This is the frame of a small classroom motor car; everything else mounts on it. Datum: middle of its flat top, x across, y rearward, z up.

- Two steel axles, 1.985 to 2.035 mm, turn in it at z −6.1, y −35 and +45. A 20.3 mm spacer on each runs between inner faces with 0.6 mm of float. Hubs outside reach in to x = 11.25.
- Motor cover: M2 screws at x ±5, y −45 and −15; 2.05 mm locating pegs at x 0, y −41.6 and −18.4.
- Battery box: underside at z 2, centre at x −2, y 23.25, held by 30 × 19 × 2 mm soft tape centred at x 0, y 17.25. A hand presses it with 30 N; the tape may sink 0.3 mm at most.
- Switch knob: front face at y 50.6, reaching down to z −1.4. Leave a fingertip 4 × 10 mm ahead of it.
- Room: y −55 to +65, down to z −20.
- Mass under 30 g. Dry indoor use; 50,000 a year.

The frame has to be a bearing for two axles, a base for the motor's cover and a hard stop for the box. One strip of 0.8 mm DC01, pierced, lanced and folded in a progressive die, does all three at about 25 g. Nickel plating protects it.

The channel is 100 × 22.5 × 11 mm, which puts the inner faces 20.9 mm apart for the spacer and its float. Axle holes are 2.2 mm, ten in each wall at 10 mm pitch; two pairs carry the axles. Screw holes are 2.4 mm. The peg holes are only 2.2 mm, because they set the motor's position.

Four bridges, 11 mm long and 1.8 mm high, are lanced up from the deck ahead of and behind the tape. The box meets them after sinking 0.2 mm. A notch 14 mm wide and 4 mm deep in the tail leaves 4.6 mm ahead of the switch knob.

CAD program (build123d, mm):

```python
"""Channel. Origin in the middle of the deck's top; open side down."""

from build123d import *

WHEELBASE = 80
CHANNEL_L, CHANNEL_W, CHANNEL_H = 100, 22.5, 11
CHANNEL_T = 0.8
CHANNEL_BEND_R = 0.8
CHANNEL_CORNER_R = 1
CHANNEL_NOSE = 15  # ahead of the front axle
HOLE_PITCH, HOLE_COUNT = 10, 10
AXLE_HOLE_D = 2.2
AXLE_DROP = 6.1  # wall holes below the deck
DECK_HOLE_D = 2.4  # M2 clearance
DECK_ROWS = 10  # between the two rows
DECK_HOLE_STEPS = (0, 1, 2, 3, 5, 6, 7)  # on the walls' pitch, counted from the nose; the seats and the notch take the other places
DOWEL_HOLE_D = 2.2
SEAT_X, SEAT_Y = 6.4, (-4, 38.5)  # four bridges, lanced up from the deck, that take a hand's weight on the box
SEAT_L, SEAT_W, SEAT_H = 11, 1.6, 1.8  # a little lower than the tape
TAIL_NOTCH_W, TAIL_NOTCH_L, TAIL_NOTCH_R = 14, 4, 2  # room for the switch's knob and a fingertip
FOOT_HOLE_Y = 15
DOWEL_Y = 11.6
FRONT_Y = -WHEELBASE / 2
CHANNEL_Y = FRONT_Y - CHANNEL_NOSE + CHANNEL_L / 2
MOTOR_Y = FRONT_Y - HOLE_PITCH + FOOT_HOLE_Y
DECK_HOLES = [(side * DECK_ROWS / 2, (k - (HOLE_COUNT - 1) / 2) * HOLE_PITCH) for k in DECK_HOLE_STEPS for side in (-1, 1)]  # on the channel
DOWELS = [(0, MOTOR_Y - CHANNEL_Y + row * DOWEL_Y) for row in (-1, 1)]  # on the channel
SEATS = [(side * SEAT_X, y) for y in SEAT_Y for side in (-1, 1)]  # on the channel

with BuildPart() as channel:
    with BuildSketch(Plane.XZ) as section:
        Rectangle(CHANNEL_W, CHANNEL_H, align=(Align.CENTER, Align.MAX))
        fillet(section.vertices().group_by(Axis.Y)[-1], CHANNEL_BEND_R + CHANNEL_T)
        with Locations((0, -CHANNEL_T - CHANNEL_H / 2)):
            RectangleRounded(CHANNEL_W - 2 * CHANNEL_T, CHANNEL_H, CHANNEL_BEND_R, mode=Mode.SUBTRACT)
        with Locations((0, -CHANNEL_H)):
            Rectangle(CHANNEL_W - 2 * CHANNEL_T, 2 * CHANNEL_BEND_R, mode=Mode.SUBTRACT)
    extrude(amount=CHANNEL_L / 2, both=True)
    fillet(channel.edges().filter_by(Axis.X).group_by(Axis.Z)[0], CHANNEL_CORNER_R)
    with BuildSketch(Plane.YZ):
        with Locations((0, -AXLE_DROP)):
            with GridLocations(HOLE_PITCH, 0, HOLE_COUNT, 1):
                Circle(AXLE_HOLE_D / 2)
    extrude(amount=CHANNEL_W, both=True, mode=Mode.SUBTRACT)
    with BuildSketch():
        with Locations(*DECK_HOLES):
            Circle(DECK_HOLE_D / 2)
        with Locations(*DOWELS):
            Circle(DOWEL_HOLE_D / 2)
        with Locations((0, CHANNEL_L / 2)):
            RectangleRounded(TAIL_NOTCH_W, 2 * TAIL_NOTCH_L, TAIL_NOTCH_R)
    extrude(amount=-CHANNEL_T, mode=Mode.SUBTRACT)
    for x, y in SEATS:
        for drop, mode in ((0, Mode.ADD), (CHANNEL_T, Mode.SUBTRACT)):
            with BuildSketch(Plane.YZ.offset(x)):
                with Locations((y, -drop)):
                    Trapezoid(SEAT_L, SEAT_H, 45, align=(Align.CENTER, Align.MIN))
            extrude(amount=SEAT_W / 2, both=True, mode=mode)

result = channel.part
```
